A chain in a prosthetic leg is tensioned by turning a round barrel in its gear case. Please design the cap that turns the barrel from outside and then clamps it.

The barrel is 20 mm across and ends 0.2 mm below the face of a 23 mm boss on the case. It has two M2 threads, opposite each other on a 16.5 mm circle. A flange inside the case stops the barrel from coming out. The fitter uses a pin spanner with two 1.4 mm pins on the same circle, a quarter turn from the threads.

The cap faces the wearer's other leg, so nothing may catch on clothing, and it may stand at most 3 mm above the boss. Use is dry and indoors. Ten are needed a year.

The cap has to bridge the 20 mm barrel and bear on the boss around it. At 22.5 mm across it rests on a ring 1.25 mm wide and stays inside the boss's edge. The two screws then draw the barrel's end toward it and its flange against the case, and the 0.2 mm gap makes sure that the clamping happens there.

It is a 2 mm disc of 7075-T6, turned, parted off and drilled in a jig. Two millimetres are enough to sink the M2 heads flush, since their countersinks are 1.1 mm deep. The outer edge has a 0.3 mm chamfer, so the face is smooth against clothing.

Two 1.5 mm holes take the spanner. They go right through, which saves setting a depth. There is also a 3 mm hole in the centre.

CAD program (OpenSCAD, mm):

```openscad
// Small cap.

$fn = 96;
eps = 0.01;

LEAD_IN = 0.3;
CAP_THICK = 2;
CLEARANCE = 2.2;

cap = 22.5;
screw = 2;
circle = 16.5;
eye = 3;
spanner = 1.5;


module ring(diameter, count, start = 0) {
    for (k = [0 : count - 1])
        rotate([0, 0, start + 360 * k / count])
            translate([diameter / 2, 0, 0])
                children();
}

module hole(diameter, z0, z1) {
    translate([0, 0, z0 - eps])
        cylinder(d = diameter, h = z1 - z0 + 2 * eps);
}

// Hole for an ISO 10642 head, which lies flush at top.
module countersunk(thread, top, bottom) {
    head = 2.24 * thread;
    bore = CLEARANCE;
    rotate_extrude()
        polygon([
            [0, top + eps],
            [head / 2 + eps, top + eps],
            [bore / 2, top - (head - bore) / 2],
            [bore / 2, bottom - eps],
            [0, bottom - eps]
        ]);
}


difference() {
    rotate_extrude()
        polygon([
            [0, 0],
            [cap / 2, 0],
            [cap / 2, CAP_THICK - LEAD_IN],
            [cap / 2 - LEAD_IN, CAP_THICK],
            [0, CAP_THICK]
        ]);
    hole(eye, 0, CAP_THICK);
    ring(circle, 2, 90) hole(spanner, 0, CAP_THICK);  // for a pin spanner
    ring(circle, 2) countersunk(screw, CAP_THICK, 0);
}
```
